Two parallel shafts end at the rear of a conveyor deck, and one block is to hold both. One is a lead screw that moves a roller lane; the other only turns. Datum: the deck's floor and the lead screw's axis.

- Both axes lie 16 mm above the floor, the second one 65 mm to the right.
- Bearings: 8 x 16 x 5 mm with a 1 mm flange. The lead screw has two, facing opposite ways, and a nut that draws them together. The other shaft has one, at the front.
- Floor: M5 threads 20.5 mm to the left and 85.5 mm to the right.
- Thrust on the lead screw: 100 N either way in use, 1,200 N if its limit fails.
- Room: 85 mm along the shafts, 63 mm high, 120 mm to the right.
- 80 a year.

The lead screw's thrust goes both ways, so its two bearings hang their flanges on opposite faces of the block, and the nut clamps them without play. That sets the depth. At 12 mm, each bearing sinks in by 4 mm and 4 mm stay free between them.

Milled from 6061-T6, the block measures 120 x 12 x 30 mm. Both bores go straight through at 15.99 mm, a light press fit, and one pass of the reamer puts the screw's two bearings on one axis.

Two screws pass down through the full height, outside the bores, into the floor. At 1,200 N the block tries to tip about its lower edge: 1,200 x 16 / 6 x 85.5 / 106 = 2.6 kN on the nearer M5, still below what tightening gives. Their holes are 5.5 mm, so the block can settle to the shafts before it is tightened.

CAD program (build123d, mm):

```python
"""Tail block. Holds the hexagon shaft's rear bearing, and the pair that takes the lead screw's thrust both ways.

The lead screw's axis lies at x = 32.5, not at x = 0; y = 0 is the block's front face, z = 0 the deck's floor.
"""

from build123d import *

PASS = {3: 3.4, 4: 4.5, 5: 5.5, 6: 6.6, 8: 9.0}
SMALL_SEAT = 15.99
SHEET = 2
DECK_LOW = 214
FLOOR = DECK_LOW + SHEET
ROLLER_PITCH = 65
SHAFT_Z = 232
HEX_X = 1.5 * ROLLER_PITCH
LEAD_X = 0.5 * ROLLER_PITCH
TAIL_BLOCK, TAIL_SCREW_XS = (120, 12, 30), (12, 118)
WAYS = {"+z": Rot(0, 0, 0), "-z": Rot(180, 0, 0), "+x": Rot(0, 90, 0), "-x": Rot(0, -90, 0), "+y": Rot(-90, 0, 0), "-y": Rot(90, 0, 0)}


def at(x, y, z, way="+z"):
    """A place whose own z axis points that way."""
    return Pos(x, y, z) * WAYS[way]


def fronts(y, spots):
    """Seats at (x, z) spots that look toward -y."""
    return [at(x, y, z, "-y") for x, z in spots]


def tops(z, spots, way="+z"):
    """Seats at (x, y) spots on a level face."""
    return [at(x, y, z, way) for x, y in spots]


def holes(seats, diameter, depth=5):
    """Plain holes in the piece being built, reaching depth to both sides of their seats."""
    with Locations(*seats):
        Hole(diameter / 2, depth)


def block(xs, ys, zs, mode=Mode.ADD):
    """A box between pairs of coordinates, on the piece being built."""
    with Locations((sum(xs) / 2, sum(ys) / 2, sum(zs) / 2)):
        Box(*(abs(b - a) for a, b in (xs, ys, zs)), mode=mode)


def span(width, middle=0):
    return middle - width / 2, middle + width / 2


width, depth, height = TAIL_BLOCK
with BuildPart() as tail:
    block(span(width, (HEX_X + LEAD_X) / 2), (0, depth), (0, height))
    holes(fronts(0, [(x, SHAFT_Z - FLOOR) for x in (HEX_X, LEAD_X)]), SMALL_SEAT, depth)
    holes(tops(height, [(x, depth / 2) for x in TAIL_SCREW_XS]), PASS[5], height)

result = tail.part
```
